- Job: keep a glued silicone heating mat pressed to the underside of a cast half pipe, even if the glue lets go.
- Datum: the half pipe's axis. The casting's outside has a radius of 48 mm. The mat is 1.5 mm thick, 232 mm long, and wraps 33° to each side of the lowest line.
- Bosses: six, with M3 threads, 33.5 mm to each side of the axis, at 43, 117 and 191 mm from the mat's rear end. Their faces look down, 41.2 mm below the axis, and are 7 mm across.
- Below lies a plastic floor, 53 mm under the axis, which must not be touched.
- Heat: 135 W in the mat, surface up to 85 °C, dry.
- Needed: 4,000 a year, two in each machine.

A mat that lifts off overheats in that spot, so the pressure has to reach nearly all of it. Straps would press only in lines. I use one rolled sheet, 232 mm long, that wraps 30° to each side and goes on straight for 2.5 mm.

Its inner radius is 49.3 mm, where the mat's free outside is 49.5 mm. Screwed home on the bosses, it squeezes the rubber by 0.2 mm, and the bosses, not the fitter, set that.

Three tabs on each side, 12 mm wide, are bent back level to meet the boss faces, with 3.4 mm holes. Separate tabs leave the edge between them free to be rolled.

Aluminium 5052, 1 mm thick, evens out the heat along the mat and takes the tabs' 1 mm inside bends. The lowest line is 50.3 mm under the axis, which leaves 2.7 mm to the floor. Laser, rolls and brake make it without a press tool.

The model, in FreeCAD:

```python
"""Mat clamp. The half pipe's axis is the Y axis, with +y to the rear; the mat's rear end lies at y = -16."""

import FreeCAD as App
import Part
from FreeCAD import Vector
from math import cos, radians, sin

HEATER_R = 44.5
HEATER_WALL = 3.5
MAT_T, MAT_Y, MAT_SQUEEZE = 1.5, (-248, -16), 0.2
CLAMP_T, CLAMP_ARC, CLAMP_LAND, CLAMP_TABS, CLAMP_TAB, CLAMP_HOLE_X = 1, 30, 2.5, (-59, -133, -207), (37.5, 12), 33.5  # a rolled plate under each mat; x from the half pipe's axis
M3 = 3
CLEAR = {M3: 3.4}
SIDES = (-1, 1)


def clamp_section():
    """Half the face of a mat clamp that lies toward the mat, from the half pipe's axis: the ends of its arc, its land and its bend."""
    r, angle = HEATER_R + HEATER_WALL + MAT_T - MAT_SQUEEZE, radians(CLAMP_ARC)
    arc = Vector(r * sin(angle), 0, -r * cos(angle))
    land = arc + Vector(cos(angle), 0, sin(angle)) * CLAMP_LAND
    return arc, land, land + Vector(sin(angle), 0, 1 - cos(angle)) * (2 * CLAMP_T)


def flipped(p):
    """The point on the other side of the half pipe's axis."""
    return Vector(-p.x, p.y, p.z)


(arc, land, bend), (reach, wide), t = clamp_section(), CLAMP_TAB, CLAMP_T
r, angle = arc.Length, radians(CLAMP_ARC)
out = Vector(sin(angle), 0, -cos(angle)) * t

# The rolled plate with a land along each side
edges = [Part.Arc(flipped(arc), Vector(0, 0, -r), arc).toShape()]
edges += Part.makePolygon([arc, land, land + out, arc + out]).Edges
edges.append(Part.Arc(arc + out, Vector(0, 0, -r - t), flipped(arc + out)).toShape())
edges += Part.makePolygon([flipped(p) for p in (arc + out, land + out, land, arc)]).Edges
plate = Part.Face(Part.Wire(edges))
plate.translate(Vector(0, MAT_Y[1], 0))
clamp = plate.extrude(Vector(0, MAT_Y[0] - MAT_Y[1], 0))

# A tab, bent level about an axis below it
centre = bend - Vector(0, 0, 2 * t)
middle = Vector(-sin(angle / 2), 0, cos(angle / 2))
under = bend - Vector(0, 0, t)
edges = Part.makePolygon([land, arc, arc + out, land + out]).Edges
edges.append(Part.Arc(land + out, centre + middle * t, under).toShape())
edges += Part.makePolygon([under, Vector(reach, 0, under.z), Vector(reach, 0, bend.z), bend]).Edges
edges.append(Part.Arc(bend, centre + middle * (2 * t), land).toShape())
face = Part.Face(Part.Wire(edges))
face.translate(Vector(0, -wide / 2, 0))
tab = face.extrude(Vector(0, wide, 0))
pair = [tab, tab.mirror(Vector(0, 0, 0), Vector(1, 0, 0))]

clamp = clamp.multiFuse([side.translated(Vector(0, y, 0)) for side in pair for y in CLAMP_TABS]).removeSplitter()

holes = [Part.makeCylinder(CLEAR[M3] / 2, t + 2, Vector(side * CLAMP_HOLE_X, y, bend.z - t - 1)) for side in SIDES for y in CLAMP_TABS]
clamp = clamp.cut(holes)

result = clamp
Part.show(result)
```
